This piece holds the rear bearing of a 3,000 rpm gas turbine in the middle of its exhaust. Distances are from the bearing's middle on the shaft axis, forward positive.

- Bearing shell: 840 mm diameter, 400 wide. Oil seal: 720 mm, 40 wide, at +355.
- Bearing cap, split at shaft level: four M48 bolts at ±260, 655 to each side.
- Three welded struts, 581 x 166 mm, end at radius 1,010: one straight down, two 30 degrees below level. The lowest brings oil through a 40 mm passage at 0 and drains it through two of 70 mm at ±140.
- Covers behind: six M24 on 780 mm at -400; four M20 on 1,710 mm at -710. The cap shares the first circle, an upper half drum the second.
- Rotor: tie bolts reach back to +435, a rim of radius 985 to +660.

A shield 40 mm outside keeps off gas at 630 °C. Blower air behind it must also reach the bearing's surroundings. Load: 515 kN down, 773 kN in carriage. Twelve a year.

Bearing housing, drum and oil ways have to be one stiff piece that can be welded to the struts. That points to cast steel, sand cast from a foam pattern used once, since 12 a year don't repay lasting tooling. The bearing seats are bored.

The housing is 800 mm long and ends 35 mm short of the tie bolts. A 90 mm web joins it to a drum with a 55 mm wall. Under the bearing stands a spoke 130 mm thick, 680 mm wide at the top and 440 at the foot. If it carried everything alone, it would see 773 kN / 50,000 mm² = 15 MPa, with its oil bores taken off.

Oil leaves the bearing on both sides, so there is a sump at +275 and one at -275. The strut's drains lie at ±140, so the 60 mm drain bores lean 14 degrees to meet them. The feed is a straight 40 mm bore. Six 80 mm holes in the drum let the blower's air in round the housing.

The part in CadQuery (millimetres):

```python
"""Exhaust hub lower.

x runs forward along the shaft axis and z points up. The bearing's middle, the brief's datum, is at x = -4230.
"""

from math import cos, radians, sin
import cadquery as cq

PITCH = {20: 2.5, 24: 3, 48: 5}  # ISO 261
FIT_OVER, FIT_REACH = 2, 20  # after DIN 609: its thicker shank crosses the joint in a reamed hole, as a dowel
NEAR, FAR = SIDES = (-1, 1)


def span(u0, u1, v0, v1):
    return [(u0, v0), (u1, v0), (u1, v1), (u0, v1)]


def both_ends(points, middle=0):
    """A half outline and its image across the second axis."""
    return [*[(middle + u, v) for u, v in points], *[(middle - u, v) for u, v in reversed(points)]]


def radius_at(line, x):
    """The radius at x of a wall that is listed from front to rear."""
    (x0, r0), (x1, r1) = next((pair for pair in zip(line, line[1:]) if x >= pair[1][0]), line[-2:])
    return r0 + (r1 - r0) * (x - x0) / (x1 - x0)


def stretch(line, front, rear, off=0):
    """That wall from front to rear, moved outward by off."""
    return [(x, radius_at(line, x) + off) for x in (front, *[x for x, _ in line if rear < x < front], rear)]


REAR_X = -4980
HOOK_HEAD = 20
REAR_BEARING = -4230
HOUSING_R, THROAT_R, SUMP_R, SUMP_X, SUMP_W = 600, 320, 520, 275, 70
SHELL_R = 420
SHELL_W = 400
KEY_L, KEY_W, KEY_H = 56, 20, 12  # DIN 6885 A; it lies in the housing's split and stops the shell or the seal turning
SEAL_X, SEAL_GROOVE_R, SEAL_GROOVE_W = REAR_BEARING + 355, 360, 40
SHELL_NOTCH, SEAL_NOTCH = [(x, r - HOOK_HEAD) for x, r in ((110, SHELL_R), (0, SEAL_GROOVE_R))]  # for stop keys
COVER_T = 15
LOW_FLANGE = 150

DRUM_R = 1010
STRUT_DRAIN_X = 140
END_COVER_X, REAR_HOUSING_X, TUNNEL_X = REAR_BEARING - 400, REAR_BEARING + 400, REAR_X + 40
HUB_DRUM = [(-3455, 1075), (-3900, DRUM_R), (-4560, DRUM_R), (REAR_X, 860)]
HUB_WALL = 55
EXHAUST_HUB = [*stretch(HUB_DRUM, -3520, TUNNEL_X), *stretch(HUB_DRUM, -3520, TUNNEL_X, -HUB_WALL)[::-1]]
HUB_WEB = both_ends([(70, HOUSING_R - 10), (45, HOUSING_R + 20), (45, DRUM_R - HUB_WALL - 20), (70, DRUM_R - HUB_WALL + 10)], REAR_BEARING)
REAR_CAP = span(END_COVER_X, REAR_HOUSING_X, THROAT_R, HOUSING_R)


def half_ring(points):
    """A section turned about the shaft, below the split."""
    return cq.Workplane("XY").polyline(points).close().revolve(180, (0, 0, 0), (-1, 0, 0))


def groove(points):
    """A section cut all round; its seam lies in the other half."""
    return cq.Workplane("XZ").polyline(points).close().revolve(360, (0, 0, 0), (1, 0, 0))


def tapped(mouths, size, depth):
    """A tap drill runs three pitches past its thread."""
    thread = mouths.circle(size / 2).extrude(-depth)
    return thread.union(mouths.circle((size - PITCH[size]) / 2).extrude(-depth - 3 * PITCH[size]))


def bearing_key(x, notch=SHELL_NOTCH):
    return x + notch[0], -(notch[1] + KEY_L / 2)


def bearing_seat(x):
    return span(x - SHELL_W / 2, x + SHELL_W / 2, THROAT_R - 20, SHELL_R)


def seal_groove(x):
    return span(x - SEAL_GROOVE_W / 2, x + SEAL_GROOVE_W / 2, THROAT_R - 20, SEAL_GROOVE_R)


def sump(x):
    return span(x - SUMP_W / 2, x + SUMP_W / 2, THROAT_R - 20, SUMP_R)


REAR_BORES = [bearing_seat(REAR_BEARING), *[sump(REAR_BEARING + way * SUMP_X) for way in SIDES], seal_groove(SEAL_X)]

# the bearing's housing, its web, and the spoke that carries the oil
piece = half_ring(EXHAUST_HUB).union(half_ring(HUB_WEB)).union(half_ring(REAR_CAP))
for side in SIDES:
    flange = (
        cq.Workplane("XY")
        .center(REAR_BEARING, side * (715 + SHELL_R) / 2)
        .rect(2 * 340, 715 - SHELL_R)
        .extrude(-LOW_FLANGE)
    )
    piece = piece.union(flange)
spoke = (
    cq.Workplane("XZ")
    .polyline(both_ends([(340, -500), (220, 30 - DRUM_R)], REAR_BEARING))
    .close()
    .extrude(65, both=True)
)
piece = piece.union(spoke)

for points in REAR_BORES:
    piece = piece.cut(groove(points))

# tunnel cover bolts, M20x45
tunnel_face = cq.Workplane(cq.Plane((TUNNEL_X, 0, 0), (0, 0, 1), (-1, 0, 0)))
piece = piece.cut(tapped(tunnel_face.polarArray(1710 / 2, 135, 90, 2), 20, 45 - COVER_T + 2 * PITCH[20]))

# end cover bolts, M24x50
end_face = cq.Workplane(cq.Plane((END_COVER_X, 0, 0), (0, 0, 1), (-1, 0, 0)))
piece = piece.cut(tapped(end_face.polarArray(780 / 2, 120, 120, 3), 24, 50 - COVER_T + 2 * PITCH[24]))

# bearing cap bolts, M48; the first two locate the cap
fitted = cq.Workplane("XY").pushPoints([(REAR_BEARING - 260, side * 655) for side in SIDES])
plain = cq.Workplane("XY").pushPoints([(REAR_BEARING + 260, side * 655) for side in SIDES])
piece = (
    piece
    .cut(fitted.circle((48 + FIT_OVER) / 2).extrude(-(FIT_REACH + 2)))
    .cut(tapped(fitted, 48, 220 + FIT_REACH - LOW_FLANGE + 2 * PITCH[48]))
    .cut(tapped(plain, 48, 220 - LOW_FLANGE + 2 * PITCH[48]))
)

# holes through the drum's wall
drum_hole = cq.Workplane("XY", origin=(-4480, 0, -DRUM_R)).circle(80 / 2).extrude(HUB_WALL + 10)
for angle in (-75, -45, -15, 15, 45, 75):
    piece = piece.cut(drum_hole.rotate((0, 0, 0), (1, 0, 0), angle))

# oil supply and drains in the spoke
piece = piece.cut(
    cq.Workplane("XY", origin=(REAR_BEARING, 0, -DRUM_R)).circle(40 / 2).extrude(DRUM_R - SHELL_R + 5)
)
for way in SIDES:
    inward = (way * sin(radians(14)), 0, cos(radians(14)))
    drain = (
        cq.Workplane(cq.Plane((REAR_BEARING + way * STRUT_DRAIN_X, 0, -DRUM_R), (0, 1, 0), inward))
        .workplane(offset=-15)
        .circle(60 / 2)
        .extrude(550)
    )
    piece = piece.cut(drain)

# stop keys
keys = (
    cq.Workplane("XY")
    .pushPoints([bearing_key(REAR_BEARING), bearing_key(SEAL_X, SEAL_NOTCH)])
    .slot2D(KEY_L + 0.1, KEY_W + 0.1, 90)
    .extrude(-KEY_H)
)
result = piece.cut(keys)
```
